- Holds the motor, lower bearing, gear pins and angle sensor of a small servo. Datum: centre of outline, z up from the servo's base, mm.
- Covers meet it at z 6.3 and 26.7: outline 40.3x20.1, rebates 39.1x18.9, 0.8 deep. Four 2 mm screws pass at (±17.7, ±7.6).
- Output, x −10.1: bearing 4x9x4, top at z 23.9, 110 N. Its stop lug, 2.4 wide, points to +x at mid travel and sweeps radius 7.25 at z 25.8 to 27.8; stop it after 293°, 250 N.
- Middle pin, x 0.9: bush 4 diameter, 1.7 long, from z 22.4. A 15.7 mm wheel turns at z 24.3 to 25.3.
- Outer pin, x 9.9: 2 diameter, from z 27.1, inside a turning 8 mm hollow closed at z 30.6.
- Motor below it: 16.5x17, face z 21.6, pilot 5, screws y ±5.5, pinion to z 25.4.
- Sensor on the output's 4 mm shaft, x −10.1: ears z 14.8, screws y ±6.5.
- Lead, −x end, y 0: rubber grommet, neck 5.9x3 about z 4.95, in a notch 5.6 wide that this part closes at z 6.3.
- −15 to 70 °C; 50,000 yearly.

Every axis is located here, so I make it one moulding in PA6-GF30, which stays stiff enough at 70 °C to hold a pressed bearing. A 1.4 mm deck divides it, and cores draw out of both ends, with 0.6° of draft on the 1.35 mm walls below it and 1° above.

The outer pin stands over the motor pinion. A tower 7.4 mm across, reaching up to z 30.5, bridges it and clears the turning hollow by 0.3 mm all round and 0.1 mm at its end. The 15.7 mm wheel has to reach under the tower, so the tower has a flat 1.9 mm from its axis: the wheel drops in 0.8 mm to one side and slides home. The core from below forms the window, which saves a slide.

The bearing seat is 8.95 mm, 0.05 tight. The stop block's ends lie flat to the lug and touch it over 2.4 x 1.8 mm, so 250 N gives 58 MPa. Two ribs tie the block to the end wall. A curved partition separates the motor from the angle sensor and its wires.

The part in CadQuery (millimetres):

```python
"""Middle case."""

import math
import cadquery as cq

CASE_L = 40.3
CASE_W = 20.1
CORNER_R = 1.3
LOWER_SEAM, UPPER_SEAM = 6.3, 26.7
DRAFT, DEEP_DRAFT, SHUT_DRAFT = 1.0, 0.6, 3.0
WALL, MID_WALL, DECK_T = 1.2, 1.35, 1.4
SKIRT, LAP_H, LAP_PLAY, SEAM_GAP = 0.6, 0.8, 0.05, 0.05
CRUSH_R, CRUSH_FOOT, CRUSH_TIP = 0.6, 0.09, 0.04  # ribs on the upper lip take up its play and centre the top cover
DECK_Z, MOTOR_Z = 23.9, 21.6
SCREW_X = 17.7
SCREW_Y = 7.6
SCREW_HOLE = 2.2
PILOT_D = 1.6
TIP_ROOM = 0.6  # under the point of a tapping screw
COLUMN_R = 2.0
POCKET_R, PARTITION_T, PARTITION_X = 8.55, 1.0, 4.5
TOWER_R, TOWER_Z, TOWER_NOSE, CHAMBER_Z = 3.7, 30.5, 1.9, 25.8
WINDOW_NEAR = 0.95
WINDOW_FAR = 2.3
HOUSING_WALL, FLOOR_HOLE_D = 1.4, 4.8
STOP_NEAR, STOP_FAR, STOP_Z, STOP_RIB_Y = 4.85, 7.3, 27.6, 2.5
LEAD_IN, INSIDE_R = 0.3, 0.25
OUTPUT_X = -10.1
MIDDLE_X = OUTPUT_X + 11.0
MOTOR_X = MIDDLE_X + 9.0  # the outer pin stands over the motor
STOP_TRAVEL = 293  # between the hard stops
WHEEL_1_Z = 24.3
WHEEL_3_Z = 33.3
WHEEL_3_T = 1.8
THRUST = 0.1
FLOAT = 0.1
PIN_D = 2.0
OUTER_PIN_L = 9.8
BUSH_D = 4.0
BUSH_L = 1.7
BUSH_BOSS_D = 6.2
SEAT_PRESS = 0.05
PIN_PRESS = 0.02
EDGE = 0.1
LOWER_BEARING = (4.0, 9.0, 4.0)
RING_T = 0.6
RELIEF = 0.2
LUG_W = 2.4
MOTOR_PILOT_D = 5.0
MOTOR_PILOT_H = 1.2
MOTOR_SCREW_Y = 5.5
MOTOR_SCREW_HOLE = 1.8
POT_Z = 14.8
POT_EAR_T = 0.8
POT_SCREW_Y = 6.5
POT_SCREW_L = 7
NOTCH_W = 5.6
CORNERS = [(sx * SCREW_X, sy * SCREW_Y) for sx in (-1, 1) for sy in (-1, 1)]
DECK_UNDER = DECK_Z - DECK_T
LOWER_BEARING_Z = DECK_Z - LOWER_BEARING[2]
FLOOR_Z = LOWER_BEARING_Z - RELIEF
LOWER_BUSH_Z = WHEEL_1_Z - THRUST - FLOAT - BUSH_L
UPPER_BUSH_Z = WHEEL_3_Z + WHEEL_3_T + THRUST + FLOAT
OUTER_PIN_Z = UPPER_BUSH_Z + BUSH_L - FLOAT - OUTER_PIN_L


def level(z, x=0.0, y=0.0):
    return cq.Workplane("XY", origin=(x, y, z))


def lean(height, angle=DEEP_DRAFT):
    return height * math.tan(math.radians(angle))


def cone(r1, r2, height, x, y, z):
    return cq.Workplane(obj=cq.Solid.makeCone(r1, r2, height, cq.Vector(x, y, z)))


def rounded(length, width, radius):
    return cq.Sketch().rect(length, width).vertices().fillet(radius)


def case_outline(inset=0.0):
    return rounded(CASE_L - 2 * inset, CASE_W - 2 * inset, max(CORNER_R - inset, 0.4))


def room_outline(z, wall, column_r, corner_r):
    """The inside of a case part, with a screw column in each corner."""
    x, y = CASE_L / 2 - wall, CASE_W / 2 - wall
    cx, cy = SCREW_X - column_r, SCREW_Y - column_r
    points = [
        (x, cy), (cx, cy), (cx, y),
        (-cx, y), (-cx, cy), (-x, cy),
        (-x, -cy), (-cx, -cy), (-cx, -y),
        (cx, -y), (cx, -cy), (x, -cy),
    ]
    outline = cq.Wire.makePolygon([cq.Vector(px, py, z) for px, py in points], close=True)

    def at_wall(v):
        return abs(v.X) > x - 0.01 or abs(v.Y) > y - 0.01

    outline = outline.fillet2D(column_r, [v for v in outline.Vertices() if not at_wall(v)])
    return outline.fillet2D(corner_r, [v for v in outline.Vertices() if at_wall(v)])


def drafted_room(wall, column_r, start, end, angle):
    """The room from height start, carried up or down to height end, with its sides leaning in by the draft."""
    slope = lean(abs(end - start), angle)
    corner_r = max(0.4, slope + 1.02 * INSIDE_R)
    outlines = [
        room_outline(start, wall, column_r, corner_r),
        room_outline(end, wall + slope, column_r + slope, corner_r - slope),
    ]
    return cq.Workplane(obj=cq.Solid.makeLoft(outlines, True))


def pinion_chamber():
    """The room for the motor's pilot and pinion under the tower, with the window through which the 15.7 mm wheel reaches in"""
    height = CHAMBER_Z - MOTOR_Z
    slope = lean(height, SHUT_DRAFT)
    window_l = WINDOW_FAR - WINDOW_NEAR + slope
    window = (
        level(MOTOR_Z, MOTOR_X - WINDOW_FAR + window_l / 2)
        .rect(window_l, 2 * TOWER_R + 2 * slope)
        .extrude(height, taper=SHUT_DRAFT)
    )
    return (
        level(MOTOR_Z, MOTOR_X)
        .circle(MOTOR_PILOT_D / 2 + LAP_PLAY / 2)
        .extrude(MOTOR_PILOT_H + EDGE)
        .union(cone(MOTOR_PILOT_D / 2, MOTOR_PILOT_D / 2 - slope, height, MOTOR_X, 0, MOTOR_Z))
        .union(window)
    )


def stop_block():
    """A block across the stop lug's path, its ends flat to the lug's flanks, tied to the end wall by two ribs"""
    height = STOP_Z - DECK_Z
    slope = lean(height)
    half = math.radians(180 - STOP_TRAVEL / 2)
    apex = LUG_W / 2 / math.sin(half)
    reach = 2 * STOP_FAR
    spread = (reach - apex) * math.tan(half)
    sector = (
        level(DECK_Z, OUTPUT_X)
        .polyline([(-apex, 0), (-reach, spread), (-reach, -spread)])
        .close()
        .extrude(height, taper=DEEP_DRAFT)
    )
    block = (
        cone(STOP_FAR, STOP_FAR - slope, height, OUTPUT_X, 0, DECK_Z)
        .cut(cone(STOP_NEAR, STOP_NEAR + slope, height, OUTPUT_X, 0, DECK_Z))
        .intersect(sector)
    )
    rib_l = OUTPUT_X - STOP_FAR + CASE_L / 2 - MID_WALL + WALL / 2
    for side in (-1, 1):
        block = block.union(
            level(DECK_Z, MID_WALL - CASE_L / 2 + rib_l / 2, side * (STOP_RIB_Y - WALL / 2))
            .rect(rib_l, WALL)
            .extrude(height, taper=DEEP_DRAFT)
        )
    return block


foot, top = LOWER_SEAM - LAP_H, UPPER_SEAM + LAP_H
seat_r, pin_r = (LOWER_BEARING[1] - SEAT_PRESS) / 2, (PIN_D - PIN_PRESS) / 2
crush_x, crush_y = (size / 2 - SKIRT - LAP_PLAY - CRUSH_R for size in (CASE_L, CASE_W))

# walls, with a lip for each cover
lips = (
    level(foot)
    .placeSketch(case_outline(SKIRT + LAP_PLAY))
    .extrude(top - foot)
    .faces("|Z")
    .edges()
    .chamfer(0.15)
)
case = (
    level(LOWER_SEAM)
    .placeSketch(case_outline())
    .extrude(UPPER_SEAM - SEAM_GAP - LOWER_SEAM, taper=DEEP_DRAFT)
    .union(lips)
)

# crush ribs on the upper lip
for x, y in [(-crush_x, 0), (crush_x, 0)] + [(x, side * crush_y) for x in (OUTPUT_X, MOTOR_X) for side in (-1, 1)]:
    case = case.union(cone(CRUSH_R + CRUSH_FOOT, CRUSH_R + CRUSH_TIP, LAP_H - 2 * EDGE, x, y, UPPER_SEAM - SEAM_GAP))

# gear deck, sunk inside the upper lip
gear_room = drafted_room(MID_WALL + lean(top - foot), COLUMN_R, top, DECK_Z, DRAFT)
case = case.cut(gear_room.edges("<Z").fillet(INSIDE_R))

# motor pocket and electronics room, parted by a curved wall
room_h = DECK_UNDER - foot
slope = lean(room_h)
curve = cone(POCKET_R + PARTITION_T, POCKET_R + PARTITION_T + slope, room_h, MOTOR_X, 0, foot).cut(
    level(foot, PARTITION_X - PARTITION_T / 2).box(CASE_L, CASE_L, room_h, centered=(False, True, False))
)
partition = (
    cq.Workplane("XZ")
    .polyline([
        (PARTITION_X - PARTITION_T, foot),
        (PARTITION_X, foot),
        (PARTITION_X + slope, DECK_UNDER),
        (PARTITION_X - PARTITION_T - slope, DECK_UNDER),
    ])
    .close()
    .extrude(CASE_W / 2, both=True)
    .union(curve)
    .cut(cone(POCKET_R, POCKET_R - slope, room_h, MOTOR_X, 0, foot))
)
rooms = drafted_room(MID_WALL, COLUMN_R + EDGE, foot, DECK_UNDER, DEEP_DRAFT).cut(partition)
for room in rooms.solids().vals():
    case = case.cut(cq.Workplane(obj=room).edges(">Z").fillet(INSIDE_R))

# under the deck: motor seat, floor of the middle pin's bush, bearing housing, potentiometer bosses
seat_h = DECK_UNDER - MOTOR_Z
case = case.union(
    level(DECK_UNDER, MOTOR_X)
    .slot2D(2 * MOTOR_SCREW_Y + 2 * COLUMN_R, 2 * COLUMN_R, 90)
    .extrude(-seat_h, taper=DRAFT)
)
for x, radius in [(MOTOR_X, TOWER_R), (MIDDLE_X, BUSH_BOSS_D / 2)]:
    case = case.union(cone(radius - lean(seat_h, DRAFT), radius, seat_h, x, 0, MOTOR_Z))
housing_h = DECK_UNDER - FLOOR_Z + WALL
case = case.union(
    cone(seat_r + HOUSING_WALL, seat_r + HOUSING_WALL + lean(housing_h, DRAFT), housing_h, OUTPUT_X, 0, FLOOR_Z - WALL)
)
for side in (-1, 1):
    case = case.union(
        level(DECK_UNDER, OUTPUT_X, side * (POT_SCREW_Y + 0.5))
        .placeSketch(rounded(2 * COLUMN_R, 2 * COLUMN_R + 1, COLUMN_R - 0.5))
        .extrude(POT_Z - DECK_UNDER, taper=DRAFT)
    )

# on the deck: stop block, boss for the middle pin, tower for the outer pin
case = case.union(stop_block())
case = case.union(
    level(DECK_Z, MIDDLE_X).circle(BUSH_BOSS_D / 2).extrude(LOWER_BUSH_Z + BUSH_L - EDGE - DECK_Z)
)
tower_h = TOWER_Z - DECK_Z
tower = cone(TOWER_R, TOWER_R - lean(tower_h), tower_h, MOTOR_X, 0, DECK_Z).intersect(
    level(DECK_Z, MOTOR_X - TOWER_NOSE + 2 * TOWER_R)
    .rect(4 * TOWER_R, 4 * TOWER_R)
    .extrude(tower_h, taper=DEEP_DRAFT)
)
case = case.union(tower)

# seats and holes
case = case.cut(pinion_chamber())
case = (
    case.copyWorkplane(level(TOWER_Z, MOTOR_X))
    .pushPoints([(0, 0)])
    .cskHole(2 * pin_r, 2 * pin_r + LEAD_IN, 60, depth=TOWER_Z - OUTER_PIN_Z)
)
case = case.cut(level(LOWER_BUSH_Z, MIDDLE_X).circle(BUSH_D / 2).extrude(BUSH_L))
case = case.cut(
    cone(BUSH_D / 2, BUSH_D / 2 + LEAD_IN / 2, LEAD_IN, MIDDLE_X, 0, LOWER_BUSH_Z + BUSH_L - EDGE - LEAD_IN)
)
bearing = level(LOWER_BEARING_Z, OUTPUT_X)
case = (
    case.cut(bearing.circle(seat_r).extrude(LOWER_BEARING[2]))
    .cut(bearing.circle(LOWER_BEARING[1] / 2 - RING_T).extrude(RELIEF, both=True))
    .cut(bearing.circle(FLOOR_HOLE_D / 2).extrude(RELIEF + WALL, both=True))
    .cut(cone(seat_r, seat_r + LEAD_IN, LEAD_IN, OUTPUT_X, 0, DECK_Z - LEAD_IN))
)
for side in (-1, 1):
    case = case.cut(
        level(MOTOR_Z, MOTOR_X, side * MOTOR_SCREW_Y).circle(MOTOR_SCREW_HOLE / 2).extrude(DECK_Z - MOTOR_Z)
    )
    case = case.cut(
        level(POT_Z, OUTPUT_X, side * POT_SCREW_Y).circle(PILOT_D / 2).extrude(POT_SCREW_L - POT_EAR_T + TIP_ROOM)
    )
    case = case.cut(cone(SCREW_HOLE / 2, PILOT_D / 2, LEAD_IN, OUTPUT_X, side * POT_SCREW_Y, POT_Z))
for x, y in CORNERS:
    case = case.cut(cone(SCREW_HOLE / 2 + lean(top - foot), SCREW_HOLE / 2, top - foot, x, y, foot))

# the lower lip gives way to the grommet
case = case.cut(
    level(foot, -CASE_L / 2).box(2 * MID_WALL + 1, NOTCH_W, LAP_H, centered=(True, True, False))
)

result = case
```
